At each end of a floor scrubber's squeegee, one M5 button screw with a 9.5 head holds a steel band and the rubber blade beneath it to the bar. The band's hole is 6.6, so the head alone has little to bear on. Design the piece that goes under the head.

Heights are above the floor. The screw is at 33, 12 in from the bar's end. The band is 1.5 thick, spans 17 to 44, and stops 2 short of the bar's end. The bar's top is at 45. Band and bar curve at about 960 radius. Below the band the blade hangs free to the floor. At work the bar rides about 3 lower, and the blade's lip bends back, toward the side where the band and the screw's head are. Stay at least 5 off the floor, and do not stand past the bar's end.

It lives in dirty water and detergent, and is taken off for every blade change. 600 a year.

Under the head alone the band would be held by a ring only 1.45 mm wide, which could pull into the 6.6 hole. A plate with a close 5.5 hole spreads the screw's force over the band's whole height.

It is 2 mm stainless 304, laser cut, 20 wide and 28 high. It is centred on the screw sideways, so its outer edge stops 2 short of the bar's end, level with the band's. Across 20 mm the 960 radius rises only 0.05, so the plate stays flat and needs no rolling.

The hole sits 12 from the top edge, which brings that edge level with the bar's top. The lower edge comes to 17 above the floor, level with the band's. It must not hang lower: a plate 36 high would end at 9, 8 below the band. At work the lip bends back about 2.5 at that height, but the plate would lie only 1.5 behind it, so it would prop the lip, which can leave a streak and wear the rubber.

The corners are rounded at 3, and the piece is tumbled, as fingers handle it at each blade change, then passivated.

CAD program (FreeCAD, mm):

```python
"""End clamp. The origin is on the screw's axis, 33 above the floor, on the face that lies on the band; y points up, z away from the band."""

import FreeCAD as App
import Part
from FreeCAD import Vector

CLEAR = {3: 3.4, 4: 4.5, 5: 5.5, 6: 6.6, 8: 9}  # ISO 273 clearance holes


def rod(d, z0, z1):
    """A round boss or hole along z."""
    return Part.makeCylinder(d / 2, z1 - z0, Vector(0, 0, z0))


def pad(size, radius, z0, z1, at=(0, 0)):
    """A rounded rectangle raised from z0 to z1."""
    corner = Vector(at[0] - size[0] / 2, at[1] - size[1] / 2, z0)
    box = Part.makeBox(size[0], size[1], z1 - z0, corner)
    upright = [e for e in box.Edges if e.BoundBox.ZLength > (z1 - z0) / 2]
    return box.makeFillet(radius, upright)


SQUEEGEE_Z = (21, 45)
STUD_Z = 33
END_CLAMP = (20, 28, 2)  # it ends level with the band's lower edge, clear of the bent lip

clamp = pad(END_CLAMP[:2], 3, 0, END_CLAMP[2], at=(0, SQUEEGEE_Z[1] - STUD_Z - END_CLAMP[1] / 2))
clamp = clamp.cut(rod(CLEAR[5], 0, END_CLAMP[2]))

result = clamp
Part.show(result)
```
